A rover's wheel bogie swings ±20° under the frame on a 15.9 mm axle, and this part hangs that axle from the frame. Measured from the axle's centre, the frame's flat underside lies 50 mm up; four 1/4-20 screws come down through it at ±33 mm along the axle and ±16 mm across. The bogie's tube is 50.8 mm wide along the axle and 25.4 mm high. It carries stop blocks that rise 14.3 mm above it, centred 37 mm before and behind the axle, and they must meet this part at 20°. The axle runs in plain bushings of 19 mm outside diameter with 1.4 mm flanges against the tube. A harness in a 19 mm sleeve passes down the middle. The worst load is 205 N m about the vertical with 489 N along the axle. Three are needed a year, for use in sand.

The axle needs a support on each side of the tube, in one piece so that both seats line up. I mill a U from 6061-T6 and ream both seats in one pass.

The gap is 54 mm: 50.8 for the tube, 2.8 for two flanges, 0.4 of play. The ears are 12 mm thick, so their middles stand 66 mm apart and each takes 205 / 0.066 = 3.1 kN. At the slab, 38 mm above the axle, that bends an ear with 118 N m, about 27 MPa through the screw holes, and the 489 N along the axle adds 15 MPa.

The screws stand over the ears, so their threads run 15 mm deep although the slab is only 12 mm thick. The slab's lower edges, 38 mm up and 25.4 mm out, are what the stop blocks meet at 20°. Below, each ear tapers to a round nose with about 4.5 mm of metal round the seat. The harness has its 19 mm hole in the middle of the slab.

The part in FreeCAD (millimetres):

```python
"""Hinge fork. The axle runs along x."""

import FreeCAD as App
import Part
from FreeCAD import Vector

# Heavy thread, 1/4-20
HEAVY_D, HEAVY_PITCH, HEAVY_CORE = 6.35, 1.27, 5.1
TUBE_W = 50.8
FORK_H, FORK_SLAB, FORK_GAP, FORK_EAR, FORK_NOSE_R = 50, 12, 54, 12, 14
FORK_SCREWS = [(x, y) for x in (-33, 33) for y in (-16, 16)]
HARNESS_HOLE = 19
BUSH_SEAT = 19
X = Vector(1, 0, 0)
Z = Vector(0, 0, 1)


def rod(d, at, along, length):
    return Part.makeCylinder(d / 2, length, at, along)


def tapped(at, along, depth):
    """A blind thread; its tap drill runs two pitches further and ends in its point."""
    floor = depth + 2 * HEAVY_PITCH
    thread = rod(HEAVY_D, at, along, depth)
    drill = rod(HEAVY_CORE, at + along * depth, along, floor - depth)
    point = Part.makeCone(HEAVY_CORE / 2, 0, 0.18 * HEAVY_CORE, at + along * floor, along)
    return thread.multiFuse([drill, point])


half, slab, w = FORK_GAP / 2 + FORK_EAR, FORK_H - FORK_SLAB, TUBE_W / 2

corners = [(-w, FORK_H), (-w, slab), (-10.5, -FORK_NOSE_R), (10.5, -FORK_NOSE_R), (w, slab), (w, FORK_H)]
points = [Vector(-half, y, z) for y, z in corners]
fork = Part.Face(Part.makePolygon(points + points[:1])).extrude(X * (2 * half))
nose = [e for e in fork.Edges
        if abs(e.CenterOfMass.x) < 0.1 and e.CenterOfMass.z < -FORK_NOSE_R + 0.1
        and abs(e.CenterOfMass.y) > 1]
fork = fork.makeFillet(FORK_NOSE_R - 0.5, nose)

gap = Part.makeBox(FORK_GAP, 2 * TUBE_W, slab + 20, Vector(-FORK_GAP / 2, -TUBE_W, -20))
roots = [e for e in gap.Edges
         if abs(e.CenterOfMass.y) < 0.1 and e.CenterOfMass.z > slab - 0.1]
gap = gap.makeFillet(6.5, roots)
fork = fork.cut(gap)

fork = fork.cut(rod(BUSH_SEAT, Vector(-half, 0, 0), X, 2 * half))
fork = fork.cut(rod(HARNESS_HOLE, Vector(0, 0, FORK_H), -Z, FORK_SLAB))
for x, y in FORK_SCREWS:
    fork = fork.cut(tapped(Vector(x, y, FORK_H), -Z, 15))

result = fork.removeSplitter()
Part.show(result)
```
